A keyed pinion shaft sits in the hollow output sleeve of a worm reducer. Something must hold it there endwise.

What it meets:
- the sleeve, 35 bore and 51 outside, with a flat end face;
- the shaft's end, which lies 1 mm inside that face and has a central M10 thread, 28 deep;
- a shoulder on the shaft, which bears on the sleeve's other end.

It turns with the shaft at 28 rpm under a hood, so nothing should stand out that can catch a sleeve or a cable. The spur pinion gives no steady thrust. The screw may be tightened to 20 kN. Damp air. One per machine, 60 a year.

The part bridges the 35 mm bore and presses on the sleeve's face, while the screw pulls the shaft's shoulder home from the other side. The 1 mm gap at the shaft's end makes sure that the clamping force goes into the sleeve.

A plain disc does this: 50 mm across, just inside the sleeve's 51, and 8 mm thick. The ring that bears, from 35 to 49 inside the chamfer, is about 920 mm², so 20 kN presses with 22 MPa.

The screw is countersunk to leave a smooth turning face. Its head needs a cone 5.7 mm deep from 22.4 down to the 11 mm hole, and 8 mm of thickness leaves 2.3 mm of full wall below it.

It is turned from S235 bar, drilled and countersunk, with 0.5 mm chamfers, and zinc-plated against the damp.

CAD program (OpenSCAD, mm):

```openscad
// End washer.

$fn = 96;

SCREW = 10;
CLEAR = 11;
SUNK_HEAD = 2.24;
EDGE = 0.5;
END_WASHER = [50, 8];
eps = 0.01;


// A 90 degree countersunk hole, down from z = 0.
module countersink(screw, clear, depth) {
    hole = clear / 2;
    head = SUNK_HEAD * screw / 2;
    rotate_extrude()
        polygon([
            [0, -depth - eps],
            [hole, -depth - eps],
            [hole, hole - head],
            [head + eps, eps],
            [0, eps]
        ]);
}


// A disc with the outer edges chamfered.
module turned(diameter, height, edge = EDGE) {
    radius = diameter / 2;
    rotate_extrude()
        polygon([
            [0, 0],
            [radius - edge, 0],
            [radius, edge],
            [radius, height - edge],
            [radius - edge, height],
            [0, height]
        ]);
}


module end_washer() {
    difference() {
        turned(END_WASHER[0], END_WASHER[1]);
        translate([0, 0, END_WASHER[1]])
            countersink(SCREW, CLEAR, END_WASHER[1]);
    }
}


end_washer();
```
